At the tip of a robot's flipper, a wheel's axle is clamped to a 10 mm plate and can be shifted to tension a belt. A piece on the plate's outer face must clamp it and cover the openings. Datum: the axle's axis, with which this piece moves.

- The axle's flange, on the plate's inner face, has four M3 threads at 10 mm radius, at 45° to the flipper's length.
- Screws and axle pass through slots in the plate. In the end positions the slots reach 15.3 mm from the axis.
- The plate's flat face reaches 23.5 mm from the axis at the closest.
- Wheel load: up to 220 N, acting 17 mm inboard of the plate.
- It scrapes along walls and rubble.
- 80 a year.

Screw heads 5.7 mm across would have little to bear on over open slots. A single disc spreads all four over the plate and keeps grit out.

At 35.8 mm diameter its flat face still overlaps the slots by 2.1 mm at both ends of the axle's travel, and it stays on the plate's flat face.

The disc is 3 mm thick. Counterbores 6 mm wide and 1.5 mm deep take the button heads almost flush and leave 1.5 mm under them. A 1 mm chamfer round the outer edge lets the cap slide off a wall instead of catching.

It is turned from 6061 bar and parted off, with the counterbores added on the mill. It stays bright, since scraping would soon take off any coating.

The model, in FreeCAD:

```python
"""Tip cap."""

import math
import FreeCAD as App
import Part
from FreeCAD import Vector

CLEAR = {3: 3.4, 4: 4.5, 5: 5.5, 6: 6.6}
LEAD_IN = 0.5
CAP_PROUD = 3
TIP_CAP_D, TIP_CAP_T, TIP_SCREW_R, TIP_CAP_SINK = 36, CAP_PROUD, 10, (6, 1.5)
CAP_SCREWS = 4


def polar(radius, angle):
    return Vector(radius * math.cos(math.radians(angle)), radius * math.sin(math.radians(angle)), 0)


def ring_of(radius, count, start=0.0):
    return [polar(radius, start + 360 * k / count) for k in range(count)]


def rims(piece, *sizes):
    """The round edges about z with these (diameter, z)."""
    found = [e for e in piece.Edges if isinstance(e.Curve, Part.Circle) and math.hypot(e.Curve.Center.x, e.Curve.Center.y) < 1e-4]
    return [e for e in found if any(abs(2 * e.Curve.Radius - d) < 1e-3 and abs(e.Curve.Center.z - z) < 1e-3 for d, z in sizes)]


TIP_CAP_HOLES = ring_of(TIP_SCREW_R, CAP_SCREWS, 45)
diameter = TIP_CAP_D
thickness = TIP_CAP_T
holes = TIP_CAP_HOLES
screw = 3
sink = TIP_CAP_SINK

diameter -= 0.2
disc = Part.makeCylinder(diameter / 2, thickness)
disc = disc.makeChamfer(1, rims(disc, (diameter, thickness)))
disc = disc.makeChamfer(LEAD_IN, rims(disc, (diameter, 0)))
for hole in holes:
    disc = disc.cut(Part.makeCylinder(CLEAR[screw] / 2, thickness, hole))
    disc = disc.cut(Part.makeCylinder(sink[0] / 2, sink[1], hole + Vector(0, 0, thickness - sink[1])))

result = disc
Part.show(result)
```
